A drone's left rear arm is a channel, open below, with three 0.7 mm motor wires inside, and this piece closes it so that they can't hang out or chafe. With x along the beam from the hinge's pivot, the arm's outline has corners at (58, ±4.9), (1.8, 4.9), (0.8, 6.6), (-6.2, 2.4) and (-1.8, -4.9) mm, the last rounded to 2 mm; the seat is a rebate 0.8 mm inside that outline and 0.8 mm deep, level as far as x = 10 and then rising 4.7 mm by x = 49, and it ends at a motor cup of 9.7 mm radius about (62.2, -1.3). Both side walls, inner faces 3.65 mm from the middle, have windows 3.4 mm long and 1 mm high at x = 17 and 38, their lower edges 4 mm above the arm's underside; it's opened only for repair, and 60,000 are needed a year.

The arm already offers four windows, so the cover snaps in and needs no screws. It is a 0.8 mm plate that follows the rebate with 0.04 mm of play, flush with the arm's underside.

Four hooks stand on it, 2.6 mm wide and 0.6 mm thick, with barbs that stand out 0.43 mm: 0.08 mm of play to the wall and 0.35 mm of catch. From plate to barb is about 3.3 mm, so snapping in strains a hook by 1.5 x 0.6 x 0.35 / 3.3² = 2.9 %. Plain PA6 takes that; glass-filled nylon would be close to breaking.

Each barb has a sloped top that leads it past the wall and a flat underside that holds. A pin pushed through the window frees it for repair.

The plate's edge is notched under each barb. Steel can reach the barb's underside straight through the notch, so the mould needs no slides.

The model, in CadQuery:

```python
"""Rear cover left. x runs from the hinge's pivot along the beam, y from the beam's middle; z is the height above the ground, and the arm's underside starts at z = 13.5."""

import math
import cadquery as cq

DRAFT = 1.0
LOWER_DECK = 23.5
REAR_ROTOR = (85, 61.5, 31)  # middle of the motor bell's top, in the drone's coordinates
REAR_PIVOT = (30, 32.5)
REAR_SWEEP = 29
REAR_AXIS, REAR_AXIS_Z, REAR_ROOT, REAR_FACE = -30, 18.5, 4.1, 5
ARM_W = 9.8
ARM_WALL = 1.15
ARM_RIM = 0.8
COVER_T, COVER_PLAY = 0.8, 0.04  # wire covers under the arms
CLIPS, CLIP_L, CLIP_T, CLIP_H, CLIP_NOSE, CLIP_BARB, CLIP_PLAY = (17, 38), 2.6, 0.6, 3.2, 0.8, 0.35, 0.08  # the covers' hooks
REAR_UNDER = [(10, 2 * REAR_AXIS_Z - LOWER_DECK, 15), (49, 18.2, 20)]  # x, z, radius
CUP_OD = 19.4
CUP_RIM = -7.5
CUP_SKIRT = -12.8


def tan(degrees):
    return math.tan(math.radians(degrees))


def polar(radius, degrees):
    return radius * math.cos(math.radians(degrees)), radius * math.sin(math.radians(degrees))


def corner(before, at, after, radius):
    """Start, middle and end of the arc that rounds a corner."""
    u, v = (before - at).normalized(), (after - at).normalized()
    half = u.getAngle(v) / 2
    reach = radius / math.tan(half)
    return at + u * reach, at + (u + v).normalized() * (radius / math.sin(half) - radius), at + v * reach


def outline(workplane, points, inset=0.0):
    """A closed outline through corners (x, y) or (x, y, radius); a counterclockwise one is moved inward by inset."""
    given, moved, radii = [cq.Vector(p[0], p[1]) for p in points], [], []
    for k, point in enumerate(points):
        u = (given[k] - given[k - 1]).normalized()
        v = (given[(k + 1) % len(given)] - given[k]).normalized()
        moved.append(given[k] + cq.Vector(-u.y - v.y, u.x + v.x) * (inset / (1 + u.dot(v))))
        radii.append(point[2] - math.copysign(1, u.cross(v).z) * inset if len(point) > 2 else 0)
    turns = [
        corner(moved[k - 1], at, moved[(k + 1) % len(moved)], radii[k]) if radii[k] else (at,)
        for k, at in enumerate(moved)
    ]
    sketch = workplane.moveTo(turns[-1][-1].x, turns[-1][-1].y)
    for turn in turns:
        sketch = sketch.lineTo(turn[0].x, turn[0].y)
        if len(turn) > 1:
            sketch = sketch.threePointArc((turn[1].x, turn[1].y), (turn[2].x, turn[2].y))
    return sketch.close()


def across_hinge(s, u):
    """A point of the rear arm's root: s along the hinge, u across it."""
    c, d = polar(1, REAR_AXIS - REAR_SWEEP)
    return s * c - u * d, s * d + u * c


def under_arm(rise=0.0):
    """All that lies below the arm's underside."""
    line = [(x, z + rise, r) for x, z, r in REAR_UNDER]
    points = [(-40, line[0][1]), *line, (110, line[-1][1]), (110, -40), (-40, -40)]
    return outline(cq.Workplane("XZ"), points).extrude(40, both=True)


# The middle of the bell's top in the arm's own coordinates
arm = cq.Plane((*REAR_PIVOT, 0), (*polar(1, REAR_SWEEP), 0), (0, 0, 1))
motor = arm.toLocalCoords(cq.Vector(*REAR_ROTOR))

half, tip = ARM_W / 2, motor.x - 4
slant = math.radians(REAR_SWEEP - REAR_AXIS)
meets = (half - REAR_ROOT * math.cos(slant)) / math.sin(slant)
root = -REAR_FACE - 0.25
arm_plan = [
    (tip, -half),
    (tip, half),
    across_hinge(-meets, REAR_ROOT),
    across_hinge(root, REAR_ROOT),
    across_hinge(root, -REAR_ROOT),
    (*across_hinge(meets, -REAR_ROOT), 2),
]

# The wire cover's seat in the arm's underside
bottom = REAR_UNDER[0][1]
start, top = bottom - 1, 50
inset = ARM_RIM + COVER_PLAY - tan(DRAFT)
seat = cq.Solid.makeLoft(
    [
        outline(cq.Workplane("XY", origin=(0, 0, start)), arm_plan, inset).val(),
        outline(cq.Workplane("XY", origin=(0, 0, top)), arm_plan, inset + (top - start) * tan(DRAFT)).val(),
    ],
    True,
)
grow = 0.1 + COVER_PLAY
cup_r, cup_h = CUP_OD / 2 + grow, CUP_RIM + grow - (CUP_SKIRT - 1)
cup = cq.Solid.makeCone(
    cup_r, cup_r - cup_h * tan(DRAFT), cup_h, cq.Vector(motor.x, motor.y, motor.z + CUP_SKIRT - 1)
)
cover = cq.Workplane(obj=seat).intersect(under_arm(COVER_T)).cut(cq.Workplane(obj=cup))

# In the cover's edge, under each barb
notch = (
    cq.Workplane("XY", origin=(0, 1 - CLIP_PLAY, -CLIP_H - 3))
    .rect(CLIP_L, 2)
    .extrude(CLIP_H + 3 + CLIP_PLAY)
)

face, back, foot = -CLIP_PLAY, -CLIP_PLAY - CLIP_T, -CLIP_H - 2
hook = (
    cq.Workplane("YZ")
    .polyline([
        (back, foot),
        (face, foot),
        (face, CLIP_PLAY),
        (CLIP_BARB, CLIP_PLAY),
        (CLIP_BARB, CLIP_PLAY + 0.1),
        (face, CLIP_NOSE),
        (back, CLIP_NOSE),
    ])
    .close()
    .extrude(CLIP_L / 2, both=True)
)

# On the inner faces of the beam's walls, at the height of the ledges that the cover's hooks catch; y points outward
(x0, z0, _), (x1, z1, _) = REAR_UNDER
for x in CLIPS:
    z = z0 + (z1 - z0) * (x - x0) / (x1 - x0) + COVER_T + CLIP_H
    wall = ARM_W / 2 - ARM_WALL - (z - bottom) * tan(DRAFT)
    for way in (1, -1):
        turn, place = 90 - 90 * way, (x, way * wall, z)
        cover = cover.cut(notch.rotate((0, 0, 0), (0, 0, 1), turn).translate(place))
        cover = cover.union(hook.rotate((0, 0, 0), (0, 0, 1), turn).translate(place))

result = cover.cut(under_arm())
```
